On a drone's landing gear, a level tube meets each of four legs at a right angle and carries the tank's cradle. Each joint is made of two pieces that close round both tubes; this is one of them.
- Leg: 18 mm outside, 1 mm wall, running through.
- Level tube: 16 mm outside, 1 mm wall, ending 9.5 mm from the leg's axis.
- Both tubes have 4.2 mm holes on the two sides that face the joint's pieces: in the leg where the axes cross, in the level tube 24 mm from there.
- Load: 45 N along the leg, three times that on landing. It must not rely on friction.
- It must come apart for repair with a screwdriver or key.
- Fertiliser, rain and sun.

At two pieces a joint, 1,600 are needed each year. One tool should serve.

With one tool for both sides, the piece must mate with its own copy turned over. Each half therefore has two 3.2 mm clearance holes on one side and two 2.4 mm pilot holes mirrored on the other. Four 2.9 mm tapping screws then close a pair.

I mould it in PA6-GF30: 1,600 a year share the tool, and the plastic takes the screws directly. Walls are 2.5 mm and the sides have 1° of draft. The half is 36 mm long on the leg and reaches 42 mm along the level tube.

A 4 mm pip stands in each tube's hole, 1.6 mm proud, so it passes right through the 1 mm wall. On landing, 135 N over the leg's two pips is about 5 MPa of shear, and friction isn't needed. The joint faces stay 0.6 mm apart, so the screws pull the halves onto the tubes and not onto each other.

The model, in OpenSCAD:

```openscad
// Brace tee.

$fn = 96;

LEG_D = 18;
RAIL_D = 16;
TEE_L = 36;
TEE_REACH = 42;
TEE_WALL = 2.5;
TEE_GAP = 0.6;
TEE_BOSS = 6.4;
TEE_BOSS_H = [6, 8];
TEE_SCREWS = [9, 32];
TEE_CLEAR = 3.2;
TEE_PILOT = 2.4;
DRAFT = 1;
TEE_PIP = [4, 1.6];
TEE_PIP_AT = 24;

run = LEG_D;
branch = RAIL_D;

// The two screws that pass through a half; the other half, turned over, brings two more.
tee_screws = [
    [TEE_SCREWS[0], -(run + TEE_BOSS) / 2 - 0.1],
    [(branch + TEE_BOSS) / 2 + 0.1, TEE_SCREWS[1]]
];

// Upright holes, right through.
module holes(points, d) {
    for (p = points)
        translate(p) cylinder(h = 2 * LEG_D, d = d, center = true);
}

// The two tubes that meet in a tee, so much thicker: the run along X, the branch along +Y.
module tee_tubes(more = 0) {
    r = branch / 2 + more;
    root = min(run, branch) / 2 + more - 1;
    neck = run / 2 + 0.4 + 2 * more;
    rotate([0, 90, 0])
        cylinder(h = 2 * TEE_L, r = run / 2 + more, center = true);
    rotate([-90, 0, 0])
        rotate_extrude()
            polygon([[0, 0], [root, 0], [r, neck], [r, TEE_REACH + 5], [0, TEE_REACH + 5]]);
}

// A half's joint face and its three ends, with their draft.
module tee_bounds() {
    inset = LEG_D * tan(DRAFT);
    translate([0, 0, TEE_GAP / 2])
        linear_extrude(height = LEG_D, scale = [1 - 2 * inset / TEE_L, 1 - inset / TEE_REACH])
            square([TEE_L, 2 * TEE_REACH], center = true);
}

module bosses() {
    for (i = [0, 1], p = tee_screws) {
        side = [1, -1][i];
        height = TEE_BOSS_H[i];
        translate([side * p[0], p[1], TEE_GAP / 2])
            cylinder(h = height, r1 = TEE_BOSS / 2, r2 = TEE_BOSS / 2 - height * tan(DRAFT));
    }
}

module pips() {
    for (at = [[0, run], [TEE_PIP_AT, branch]])
        translate([0, at[0], at[1] / 2 - TEE_PIP[1]])
            cylinder(h = TEE_PIP[1] + 0.5,
                     r1 = TEE_PIP[0] / 2 - 2 * TEE_PIP[1] * tan(DRAFT),
                     r2 = TEE_PIP[0] / 2);
}

difference() {
    union() {
        difference() {
            union() {
                intersection() {
                    tee_tubes(TEE_WALL);
                    tee_bounds();
                }
                bosses();
            }
            tee_tubes();
        }
        pips();
    }
    holes(tee_screws, TEE_CLEAR);
    holes([for (p = tee_screws) [-p[0], p[1]]], TEE_PILOT);
}
```
